When a spray gun's trigger is pulled, this piece pushes the air valve open. Measured forward from the valve's seat, it runs through 2.6 mm guide bores between 21 and 38 mm, with a PTFE packing at about 24 mm, and touches the trigger's flat steel pad at 50.9 mm. An acetal cone is moulded over its rear part, behind the seat, and reaches back 17.3 mm. The piece slides 9.7 mm, while the pad tilts by 13.5° and rubs across its tip. A spring pushes back with 11 to 22 N. If the cone's tail meets its stop, a hard squeeze puts 170 N on the piece. Compressed air may carry water. 50,000 a year.

A straight rod does this job. Stainless steel 303 stands up to wet air, and grinding to 2.5 mm gives the packing a smooth surface over the whole stroke, with 0.1 mm of play in the guides.

The front end is rounded with a 1.2 mm radius, so that the tilting pad slides over it without catching an edge. The rear end lies 15.5 mm behind the seat, inside the moulded cone. A groove there, 1.5 mm wide and 0.3 mm deep, fills with acetal and keeps the cone from pulling off; a chamfer eases the end.

The groove is the narrowest section, 1.9 mm across: 170 N / 2.84 mm² = 60 MPa. The stress is higher where the rod leaves the front guide. At full stroke it stands out 3.4 mm there, and the pad, tilted by 13.5°, pushes its tip sideways with up to 170 N × tan 13.5° = 41 N. That bends the rod with 41 N × 3.4 mm / 1.53 mm³ = 91 MPa, and 170 N / 4.9 mm² adds 35 MPa: 126 MPa in all, still below the 200 MPa or so at which even soft 303 yields. Nothing needs a larger diameter, and a thicker rod would only add air load and friction.

CAD program (OpenSCAD, mm):

```openscad
// Valve stem. Z runs forward along its axis; z = 0 is 26 mm in front of the valve's seat.

$fn = 96;

PIVOT_X = -42.3;
PIVOT_Z = 16;
VALVE_X = -52;
VALVE_Z = -26;
ROD_D = 2.5;
SHEET = 2;
PAD_X = 17.2;
TIP_R = 1.2;

// Profile of a square groove that is centred at z.
function groove(d, root, z, width) =
    [[d, z - width / 2], [root, z - width / 2], [root, z + width / 2], [d, z + width / 2]];

// Where the trigger's pad holds the stem's round tip.
function stem_tip(pull) =
    let (reach = PAD_X - SHEET - ROD_D / 2)
    PIVOT_X - VALVE_X + reach / cos(pull) - (PIVOT_Z - VALVE_Z) * tan(pull) + ROD_D / 2 - 0.02;

STEM_TIP = stem_tip(0);
// Diameter and z of each corner, from the rear end to the start of the round tip.
STEM = [
    [ROD_D - 0.6, -41.5],
    [ROD_D, -41],
    each groove(ROD_D, 1.9, -38.5, 1.5),
    [ROD_D, STEM_TIP - TIP_R]
];

module stem() {
    rotate_extrude()
        polygon([
            [0, STEM[0][1]],
            for (p = STEM) [p[0] / 2, p[1]],
            for (a = [3.75 : 3.75 : 86.25])
                [ROD_D / 2 - TIP_R + TIP_R * cos(a), STEM_TIP - TIP_R + TIP_R * sin(a)],
            [ROD_D / 2 - TIP_R, STEM_TIP],
            [0, STEM_TIP]
        ]);
}

stem();
```
